Staff pull a 2 kg server power supply out of its bay by this part, with up to 200 N straight out at its middle. It stands on a flat steel front and is held by two M3 screws, 69 mm apart on a level line and driven from the front into nuts behind. Solid metal to stand on lies only from 28 to 39 mm either side of the centre; air leaves through the vents between, which must stay open. Lights begin 15 mm above the screws' line, and nothing may stand out more than 34 mm. Fingers need a space 17 mm deep and 50 mm wide. The part is green to mark it as a touch point, must not feed a fire, and is made 60,000 times a year.

Pulling at the middle bends the bar, so that sets the section. I mould a U in green flame-retardant polycarbonate, 76 mm wide and 17 mm high, as a channel with 3 mm walls instead of a solid bar, which would sink and cool slowly. Simply supported over the screw pitch, the bar sees 200 × 69 / 4 = 3,450 N·mm. With a section modulus of about 75 mm³ that is 46 MPa, against a yield of about 60.

The channel opens forwards and outwards. A screwdriver can then reach the screws, whose heads sit on 3 mm feet inside the legs. The web lies on the fingers' side, where the hand wants a smooth face.

The handle stands out 27 mm, of which the bar takes 8, so 19 mm is left for fingers. The legs are 9.5 mm wide at the feet and stay on the solid metal. Draft is 1° outside and 3° along the legs' inner edges, where the mould's halves shut on each other.

The model, in FreeCAD:

```python
"""Handle. A U of channel section; its feet stand on x = 0."""

import math
import FreeCAD as App
import Part
from FreeCAD import Vector

HANDLE_WIDTH = 76
HANDLE_HIGH = 17
HANDLE_REACH = 27
HANDLE_BAR, HANDLE_LEG, HANDLE_WALL, HANDLE_FOOT = 8, 9.5, 3, 3
HANDLE_R, HANDLE_INNER_R, HANDLE_EDGE, HANDLE_PITCH = 14, 5, 1.2, 69
DRAFT, SHUT_OFF = 1, 3  # the mould's halves shut on each other along the legs' inner edges
SLOPE = math.tan(math.radians(DRAFT))


def prism(points, reach):
    """A closed outline, extruded by reach to both sides."""
    face = Part.Face(Part.makePolygon(points + points[:1]))
    return face.translated(reach * -1).extrude(reach * 2)


def round_corners(solid, x, radius):
    """Fillet the upright edges at x."""
    edges = [
        e for e in solid.Edges
        if abs(e.CenterOfMass.x - x) < 1e-6 and abs(e.CenterOfMass.z) < 1e-6
    ]
    return solid.makeFillet(radius, edges)


def handle_opening(grow=0):
    """The room for the fingers, grown all round."""
    half, deep = HANDLE_WIDTH / 2 - HANDLE_LEG + grow, HANDLE_REACH - HANDLE_BAR + grow
    lean = deep * math.tan(math.radians(SHUT_OFF))
    opening = prism(
        [
            Vector(0, -half, 0),
            Vector(0, half, 0),
            Vector(-deep, half - lean, 0),
            Vector(-deep, lean - half, 0),
        ],
        Vector(0, 0, HANDLE_HIGH),
    )
    return round_corners(opening, -deep, HANDLE_INNER_R + grow)


half, high, lean = HANDLE_WIDTH / 2, HANDLE_HIGH / 2, HANDLE_REACH * SLOPE
groove = high - lean - HANDLE_WALL

channel = prism(
    [
        Vector(-HANDLE_FOOT, 0, lean - groove),
        Vector(-HANDLE_FOOT, 0, groove - lean),
        Vector(-HANDLE_REACH - 1, 0, groove),
        Vector(-HANDLE_REACH - 1, 0, -groove),
    ],
    Vector(0, HANDLE_WIDTH, 0),
).cut(handle_opening(HANDLE_WALL))
channel = channel.makeFillet(1, [
    e for e in channel.Edges
    if e.CenterOfMass.x > -HANDLE_REACH
    and abs(e.CenterOfMass.y) < HANDLE_WIDTH - 1
    and abs(e.CenterOfMass.z) > 1
])

side_profile = prism(
    [
        Vector(0, 0, -high),
        Vector(0, 0, high),
        Vector(-HANDLE_REACH, 0, high - lean),
        Vector(-HANDLE_REACH, 0, lean - high),
    ],
    Vector(0, HANDLE_WIDTH, 0),
)

screw_holes = [
    Part.makeCylinder(
        3.4 / 2, HANDLE_FOOT, Vector(-HANDLE_FOOT, side * HANDLE_PITCH / 2, 0), Vector(1, 0, 0)
    )
    for side in (-1, 1)
]

handle = prism(
    [
        Vector(0, -half, 0),
        Vector(0, half, 0),
        Vector(-HANDLE_REACH, half - lean, 0),
        Vector(-HANDLE_REACH, lean - half, 0),
    ],
    Vector(0, 0, high),
)
handle = round_corners(handle, -HANDLE_REACH, HANDLE_R)
handle = handle.common(side_profile).cut(handle_opening())
handle = handle.makeFillet(HANDLE_EDGE, [
    e for e in handle.Edges
    if e.CenterOfMass.x < -0.1 and abs(e.CenterOfMass.z) > groove
])
handle = handle.cut(channel)
for hole in screw_holes:
    handle = handle.cut(hole)

result = handle
Part.show(result)
```
